Behind the brushes of a scrubbing robot, a steel water guide carries a rubber lip that sweeps the floor. This part presses the lip against the guide. Each robot has two, so 240 a year.

- The guide is 3 mm thick. Its straight flank begins 36 mm from the middle bend and ends at 242 mm.
- Three M3 button-head screws, heads 5.7 mm across, stand 70, 150 and 230 mm from the bend, 9 mm above the guide's lower edge. They thread into the guide.
- The lip is 2 mm soft rubber. It ends 18 mm above the guide's lower edge and must hang free below that edge.
- The lip must not gape between screws.
- Always wet, with detergent. The lip is a wearing part, so this piece comes off and goes back many times.

Three small screw heads alone would let 2 mm rubber gape over the 80 mm between them, so a strip spreads their force. It is laser-cut from 2 mm stainless 304, flat, and needs no bend because the flank is straight. Tumbling takes off the burrs that would cut the rubber, and passivating protects the cut edges.

The length of 178 mm puts 9 mm beyond each end screw and stops 3 mm short of the guide's end. The height of 14 mm, centred on the screws, keeps the lower edge 2 mm above the guide's own, so the lip hangs free below the guide.

The 3.4 mm holes give the M3 screws some play. The strip is the same turned over or end for end, so one piece serves both flanks and can't be refitted wrongly.

The model, in OpenSCAD:

```openscad
// Guide strip. The origin is the middle screw's hole, on the face toward the lip: 150 mm from the guide's bend and 9 mm above its lower edge. x runs along the flank, z away from the lip.

$fn = 96;

STRIP = 2;
CLEAR = 3.4;
GUIDE_SCREWS = [70, 150, 230];

// Round holes in the sketch in hand.
module holes(d, spots) {
    for (spot = spots)
        translate(spot)
            circle(d = d);
}

module rectangle_rounded(width, height, r) {
    offset(r = r)
        square([width - 2 * r, height - 2 * r], center = true);
}

linear_extrude(height = STRIP)
    difference() {
        rectangle_rounded(GUIDE_SCREWS[2] - GUIDE_SCREWS[0] + 18, 14, 2);
        holes(CLEAR, [for (along = GUIDE_SCREWS) [along - GUIDE_SCREWS[1], 0]]);
    }
```
